- Closes the open end of a bore in a hoist's moving aluminium block, so that dust stays off the measuring pin inside.
- The bore is 25 mm across and opens in a flat, upright face.
- That face ends 30 mm above the bore's axis; it is wider in the other directions.
- The pin ends 54 mm inside, so nothing presses on the cover.
- It must come off from the front for inspection.
- The block travels 360 mm up and down at 25 mm/s, indoors.
- One per hoist, 20 hoists a year.

With no load to carry, a flat disc is enough. It is laser-cut from 2 mm DC01, stiff enough to stay flat between its screws, and needs no folding or machining.

The face ends 30 mm above the bore, which caps the radius. At 54 mm across, the disc stays 3 mm inside that edge. Six 4.5 mm holes on a 42 mm circle take M4 button screws from the front. The circle leaves about 6 mm of unbroken metal between the holes and the bore, so dust has no short way in. It also keeps the screw heads, 7.6 mm across, within the disc's rim.

CAD program (CadQuery, mm):

```python
"""Pin cover. Shuts the load pin's bore."""

import cadquery as cq

CLEAR = {3: 3.4, 4: 4.5, 5: 5.5, 6: 6.6, 8: 9, 10: 11, 12: 13.5, 16: 17.5}
PIN_COVER_D, PIN_COVER_T, PIN_COVER_BOLTS, PIN_COVER_SCREWS = 54, 2, 42, 6

cover = (
    cq.Workplane("XY")
    .circle(PIN_COVER_D / 2)
    .extrude(PIN_COVER_T)
    .faces(">Z")
    .workplane()
    .polarArray(PIN_COVER_BOLTS / 2, 30, 360, PIN_COVER_SCREWS)
    .hole(CLEAR[4])
)

result = cover
```
